The removable battery of a small drone forms the rear top of its body, and this cover closes it. Datum: the lower front edge of the pack, with y to the rear and z up.

In front, the cover continues a nose shell along a seam that leans 29.6° forward from upright. The nose is 56.5 mm wide there at z = 0 and 25.6 mm high, its sides lean in by 13°, and its top edges are rounded by 2 mm. The cells fill 37 mm of width, y = 2.4 to 55.4 and z = 0.95 to 19.6. A 0.9 mm floor closes the pack at z = 0.05, above a fixed deck at z = 0. It turns up into a front wall, also 0.9 mm thick, along the seam; both fit inside the cover with 0.03 mm of play, and are welded to it. On each side a release button, 12.4 mm long, is centred at y = 41 and reaches up to z = 12.9.

Every gram counts. The pack is gripped by hand when it is changed; 500,000 a year.

This is a light, stiff lid that must look like one body with the nose. I mould it in PC-ABS with a wall of 0.9 mm.

At the seam the sides have the nose's inward lean of 13°, which eases to about 8° near the tail. That matches the seam, and it lets the core leave from below without further draft. The top is slightly crowned, which stiffens it against the hand, and falls toward the tail. It stays above the rear edge of the cells by 0.6 mm at the ends of that edge and 1.3 mm in its middle. Over the middle of the cells, where pouches swell most, it leaves 3.8 mm; growth by a tenth would take 1.9 mm. Whether the rear edge has room enough has to be tried with aged cells.

The front edge is cut along the seam's slant. The lower edge stops at z = 0.15, clear of the deck, so that the cover never carries the pack's seating.

Each button gets a notch that is open at the bottom, 13.4 mm long at its top and up to z = 13.5. That leaves 0.5 mm at each end there and about as much above. Since the notches are open below, the core can form them. Upright ends would rub on it over the 11 mm below their rounded corners, so each end leans by 1°. The notch thus widens to 13.9 mm at the lower edge, where the gap at each end is 0.7 mm. How far the wall gives under a hard grip has to be tested.

The model, in FreeCAD:

```python
"""Battery cover. The brief's datum lies at y = -15, z = 51.2 here."""

import math
import FreeCAD as App
import Part
from FreeCAD import Vector

SIDES = (-1, 1)
DRAFT = 1.0
WALL, SEAM_GAP = 0.9, 0.15
SKIN_LOW, SKIN_HIGH = 38, 78
SKIN = [(-72, 27.4, -70.8, 19.9, 2.5), (-35, 31.85, -35, 22.35, 20), (-15, 31.3, -15, 22.1, 120), (49.2, 25.6, 43.3, 20.7, 8)]
CROWN = [(-80, 77), (-60, 77.1), (-30, 76.8), (0, 76), (24, 74.9), (35, 74.1), (41, 72.8), (45, 69.8), (48.5, 63)]
CROWN_R, SHOULDER_R = 250, 2
DECK_Z = 51.2
BATTERY_SEAM_Y, BATTERY_SEAM_LEAN = -15, 29.6  # at the deck, and degrees forward
LATCH_AT = (24.15, 26, 59)
LATCH_BUTTON = (-6.2, 6.2, -6.3, 5.1)


def sin(angle):
    return math.sin(math.radians(angle))


def tan(angle):
    return math.tan(math.radians(angle))


def level(z):
    return App.Placement(Vector(0, 0, z), App.Rotation())


def side_on(x):
    """The plane at x, with y and z as its own axes; it faces +x."""
    return App.Placement(Vector(x, 0, 0), App.Rotation(Vector(1, 1, 1), 120))


def outline(corners, plane):
    """A closed wire through corners (u, v) or (u, v, radius)."""
    at, bends, edges = [plane.multVec(Vector(c[0], c[1], 0)) for c in corners], [], []
    for k, (corner, p) in enumerate(zip(corners, at)):
        r = corner[2] if len(corner) > 2 else 0
        if not r:
            bends.append((p,))
            continue
        a, b = (at[k - 1] - p).normalize(), (at[(k + 1) % len(at)] - p).normalize()
        half = math.degrees(a.getAngle(b)) / 2
        bends.append((p + a * (r / tan(half)), p + (a + b).normalize() * (r / sin(half) - r), p + b * (r / tan(half))))
    for bend, following in zip(bends, bends[1:] + bends[:1]):
        if len(bend) > 1:
            edges.append(Part.Arc(*bend).toShape())
        if (following[0] - bend[-1]).Length > 1e-6:
            edges.append(Part.LineSegment(bend[-1], following[0]).toShape())
    return Part.Wire(edges)


def both_sides(half):
    """The corners of an outline that is symmetric about its v axis, from those of its right half."""
    return [*half, *((-c[0], *c[1:]) for c in reversed(half))]


def inset(corners, by):
    """The corners of a convex, counterclockwise outline whose sides have moved inward."""
    at = [Vector(c[0], c[1], 0) for c in corners]
    moved = []
    for k, (corner, p) in enumerate(zip(corners, at)):
        a, b = (p - at[k - 1]).normalize(), (at[(k + 1) % len(at)] - p).normalize()
        q = p + Vector(0, 0, 1).cross(a + b) * (by / (1 + a.dot(b)))
        moved.append((q.x, q.y, max(corner[2] - by, 0.2)))
    return moved


def moved_in(points, by):
    """A side profile (y, z), moved square to itself; upward for a positive distance."""
    ways = [Vector(b[0] - a[0], b[1] - a[1], 0).normalize() for a, b in zip([points[0], *points], [*points[1:], points[-1]])]
    return [(y - way.y * by, z + way.x * by) for (y, z), way in zip(points, ways)]


def under_curve(points, z, x):
    """A face between a smooth side profile and the height z."""
    line = [Vector(x, y, h) for y, h in points]
    curve = Part.BSplineCurve()
    curve.interpolate(line)
    ends = [line[-1], Vector(x, line[-1].y, z), Vector(x, line[0].y, z), line[0]]
    return Part.Face(Part.Wire([curve.toShape(), *(Part.LineSegment(a, b).toShape() for a, b in zip(ends, ends[1:]))]))


def skin_at(row, z):
    """y and half width of a row of the upper skin at a height."""
    share = (z - SKIN_LOW) / (SKIN_HIGH - SKIN_LOW)
    return row[0] + share * (row[2] - row[0]), row[1] + share * (row[3] - row[1])


def upper_plan(z, wall=0):
    return inset(both_sides([(*skin_at(row, z)[::-1], row[4]) for row in SKIN]), wall * 1.03)


def upper_skin(wall=0):
    """Nose and battery as one body, or the room a wall inside it."""
    roll, along = Vector(0, 0, CROWN[1][1] - CROWN_R), Vector(0, 1, 0)
    skin = Part.makeLoft([outline(upper_plan(z, wall), level(z)) for z in (SKIN_LOW + wall, SKIN_HIGH)], True, True)
    profile = under_curve(moved_in(CROWN, -wall), 30, 0).rotated(roll, along, -10)
    skin = skin.common(profile.revolve(roll, along, 20)).Solids[0]
    top = max(skin.Faces, key=lambda f: f.CenterOfMass.z)
    return skin.makeFillet(SHOULDER_R - wall * 0.9, top.Edges)


def seam_y(z):
    return BATTERY_SEAM_Y - (z - DECK_Z) * tan(BATTERY_SEAM_LEAN)


def ahead_of_seam():
    """All that lies in front of the battery's slanted seam."""
    side = outline([(seam_y(20), 20), (seam_y(110), 110), (-130, 110), (-130, 20)], side_on(-90))
    return Part.Face(side).extrude(Vector(180, 0, 0))


def button_notches():
    """Their ends lean by the draft, so that the core can leave from below."""
    u0, u1, _, v1 = LATCH_BUTTON
    y0, y1, low, top = LATCH_AT[1] + u0 - 0.5, LATCH_AT[1] + u1 + 0.5, 40, LATCH_AT[2] + v1 + 0.6
    lean = (top - low) * tan(DRAFT)
    notch = [(y0 - lean, low), (y1 + lean, low), (y1, top, 2.2), (y0, top, 2.2)]
    return [Part.Face(outline(notch, side_on(side * 21.5))).extrude(Vector(side * 8.5, 0, 0)) for side in SIDES]


below_deck = Part.makeBox(80, 110, DECK_Z + SEAM_GAP - 30, Vector(-40, -50, 30))
cover = upper_skin().cut([upper_skin(WALL), ahead_of_seam(), below_deck])
cover = cover.cut(button_notches())

result = cover
Part.show(result)
```
